We need 3,000 impellers a year for the submerged pump of a laboratory bath. The pump must give 0.3 bar with the outside loop shut and 10 L/min with it open, while a side jet keeps stirring the bath.

The impeller turns at 3,200 rpm, clockwise seen from above, with 0.15 N·m available. Its chamber is round, 70 mm across at the floor, 69.5 mm at the roof and 12 mm high. Liquid enters through a 26 mm hole in the middle of the floor and leaves by an outlet at the rim.

The shaft comes down through the roof. Its 14 mm shoulder is 10.7 mm above the floor. Below that is an 8 mm tenon, 7.5 mm long, with a flat 3.2 mm from the axis, then an M6 stub 8 mm long for a lock nut. The shaft hangs free, so allow at least 1 mm all round for run-out.

Liquids are water, water-glycol and silicone oil, from -25 to 150 °C.

Diameter sets the pressure. At 64 mm the tip speed is π x 0.064 x 53.3 = 10.7 m/s, and ½ρu² gives 0.57 bar before losses, against 0.3 bar needed. At 50 mm it would be 0.35 bar, with almost nothing left to lose. The rim still clears the chamber by about 3 mm.

I mould it in PPS with 40% glass, which stays stiff in hot water and glycol. Six vanes hang from a 2 mm disc and are open below, so the mould parts in one straight pull. They sweep back from the clockwise turn, have 1° of draft and 1 mm radii at the roots.

The height is 9.5 mm, which leaves 1.2 mm under the vanes and 1.3 mm above the disc. The 8 mm hub is 0.5 mm longer than the tenon, so the nut clamps plastic and not the tenon's end. A flat in the 8.1 mm bore takes the torque.

CAD program (FreeCAD, mm):

```python
"""Impeller, as it hangs: z = 0 is the disc's top, at the shaft's shoulder, 10.7 mm above the chamber's floor."""

import math

import FreeCAD as App
import Part
from FreeCAD import Vector

DRAFT = 1.0
TENON_D = 8
TENON_FLAT = 3.2
IMPELLER_D, IMPELLER_H, DISC_T, HUB_H, VANES = 64, 9.5, 2, 8, 6

Z = Vector(0, 0, 1)

# vanes swept back from a clockwise turn
vane_r = 22
vane_h = IMPELLER_H - 1
tip_w = 1.6 / 2
root_w = tip_w + vane_h * math.tan(math.radians(DRAFT))

start = Vector(12, 0, -IMPELLER_H)
end = App.Rotation(Z, 30).multVec(Vector(IMPELLER_D / 2 - 1.5, 0, 0)) + Vector(0, 0, -IMPELLER_H)
chord = end - start
half = chord.Length / 2
centre = (start + end) * 0.5 + Z.cross(chord).normalize() * math.sqrt(vane_r**2 - half**2)
sweep = 2 * math.degrees(math.asin(half / vane_r))
out = (start - centre).normalize()
start_angle = math.degrees(math.atan2(out.y, out.x))

up = Z * vane_h
section = Part.Face(Part.makePolygon([
    start - out * tip_w,
    start - out * root_w + up,
    start + out * root_w + up,
    start + out * tip_w,
    start - out * tip_w,
]))
# round ends, each a half cone
inner_end = Part.makeCone(tip_w, root_w, vane_h, start, Z, 180)
inner_end.rotate(start, Z, start_angle + 180)
outer_end = Part.makeCone(tip_w, root_w, vane_h, end, Z, 180)
outer_end.rotate(end, Z, start_angle + sweep)
vane = section.revolve(centre, Z, sweep).multiFuse([inner_end, outer_end]).removeSplitter()
vanes = [vane.rotated(Vector(0, 0, 0), Z, i * 360 / VANES) for i in range(VANES)]

hub = Part.makeCone(TENON_D / 2 + 2.4, TENON_D / 2 + 2.6, HUB_H, Vector(0, 0, -HUB_H))
disc = Part.makeCylinder(IMPELLER_D / 2 + DISC_T, DISC_T, Vector(0, 0, -DISC_T))
impeller = disc.multiFuse([hub] + vanes).removeSplitter()

# roots of the hub and vanes, without the long edge of the disc's rim
roots = [
    e for e in impeller.Edges
    if abs(e.CenterOfMass.z + DISC_T) < 1e-3 and e.Length < IMPELLER_D
]
impeller = impeller.makeFillet(DISC_T / 2, roots)

# the root radii run out at the rim
impeller = impeller.common(Part.makeCylinder(IMPELLER_D / 2, IMPELLER_H, Vector(0, 0, -IMPELLER_H)))

bore_r = TENON_D / 2 + 0.05
bore = Part.makeCylinder(bore_r, HUB_H, Vector(0, 0, -HUB_H))
flat = Part.makeBox(TENON_D, 2 * TENON_D, HUB_H + 2, Vector(TENON_FLAT + 0.05, -TENON_D, -HUB_H - 1))
impeller = impeller.cut(bore.cut(flat))

result = impeller.removeSplitter()
Part.show(result)
```
